Snips travel in a pouch with their handles shut, and this piece holds them so. Datum: its rivet's axis, and the outer face of the upper handle's wall.

- Turns on a 4.85 mm rivet body. Between rivet head and wall there is 1.9 mm, shared with a wave washer that is at least 0.9 mm high when free and 0.5 mm when flat. The washer must stay squeezed but not flat.
- Catches two hooks in line on the lower handle, one in each wall. They span from the datum face to 10.8 mm behind it. Their slots lie 14.1 to 17.2 mm from the axis and are 6.9 mm deep.
- Swings 57° between parked and locked.
- Pull when locked: 18 N, away from the axis.
- Worked by a gloved thumb, beside a grip that stands 4.9 mm above the datum face. Room above that face: 8 mm.
- Wet use; 200,000 a year.

One strip of 1.2 mm C45 does the whole job. It leaves the wave washer 0.7 mm, between flat and free, so there is steady friction to hold the latch parked. The hole is 5 mm, for free turning on the rivet.

From the flat round the rivet the arm rises 4.2 mm to a thumb pad. The pad's top is then 0.7 + 4.2 + 1.2 = 6.1 mm above the wall, 1.2 mm proud of the grip, where a glove can find it.

At the end the strip bends down into a tab 5.6 mm wide, between 14.8 and 16 mm from the axis, inside the slots. It reaches 11.5 mm below the latch's underside, far enough to cross both hooks.

A progressive die pierces, trims and bends it, which suits the volume. The inside bend radius of 1.8 mm is 1.5 thicknesses. The latch is then hardened, tumbled and nickel plated.

The part in FreeCAD (millimetres):

```python
"""Latch. The origin is on the rivet's axis at the latch's underside, 0.7 mm above the datum face; x runs along the arm."""

from math import atan2, sin, tan
import FreeCAD as App
import Part
from FreeCAD import Vector

PIN_D = 5
SHEET = 2
CHANNEL = 6.8
WALL = CHANNEL / 2 + SHEET  # outer face of a wall
WAVE_GAP = 0.7
LATCH_T = 1.2
LATCH_BEND_R = 1.8
LATCH_REACH = 16
TAB_W = 5.6
LATCH = [(12.7, TAB_W / 2, 1), (-7.9, 9, 6.5), (-5.9, -5, 6.5), (3.3, -8.7, 1.5), (7.2, -4, 4), (12.7, -TAB_W / 2, 1)]
LATCH_RAMP, LATCH_RISE = (5.4, 9.8), 4.2  # the thumb pad stands proud of the grip's collar
LATCH_Z = WALL + WAVE_GAP
TAB_END = -LATCH_Z - WALL  # the tab reaches across both hooks


def outline(corners):
    """The face within the closed outline through corners (x, y) or (x, y, radius), the first one sharp, lying in XY."""
    points = [Vector(c[0], c[1], 0) for c in corners]
    edges = []
    pen = points[0]
    for k in range(1, len(corners)):
        p = points[k]
        if len(corners[k]) == 2:
            edges.append(Part.LineSegment(pen, p).toShape())
            pen = p
            continue
        radius = corners[k][2]
        back = (points[k - 1] - p).normalize()
        on = (points[(k + 1) % len(points)] - p).normalize()
        half = back.getAngle(on) / 2
        leg = radius / tan(half)
        start, end = p + back * leg, p + on * leg
        middle = p + (back + on).normalize() * (radius / sin(half) - radius)
        edges.append(Part.LineSegment(pen, start).toShape())
        edges.append(Part.Arc(start, middle, end).toShape())
        pen = end
    edges.append(Part.LineSegment(pen, points[0]).toShape())
    return Part.Face(Part.Wire(edges))


def latch_plan():
    return outline([(LATCH_REACH + 1, TAB_W / 2), *LATCH, (LATCH_REACH + 1, -TAB_W / 2)])


t, r, (foot, top) = LATCH_T, LATCH_BEND_R, LATCH_RAMP
lag = t * tan(atan2(LATCH_RISE, top - foot) / 2)
upper = [(-10, t), (foot, t, r), (top, LATCH_RISE + t, r + t), (LATCH_REACH, LATCH_RISE + t, r + t), (LATCH_REACH, TAB_END)]
lower = [(LATCH_REACH - t, TAB_END), (LATCH_REACH - t, LATCH_RISE, r), (top + lag, LATCH_RISE, r), (foot + lag, 0, r + t), (-10, 0)]

profile = outline(upper + lower).rotated(Vector(0, 0, 0), Vector(1, 0, 0), 90)
strip = profile.translated(Vector(0, -12, 0)).extrude(Vector(0, 24, 0))
plan = latch_plan().translated(Vector(0, 0, -15)).extrude(Vector(0, 0, 30))
pin = Part.makeCylinder(PIN_D / 2, 24, Vector(0, 0, -12))
latch = strip.common(plan).cut(pin)

result = latch
Part.show(result)
```
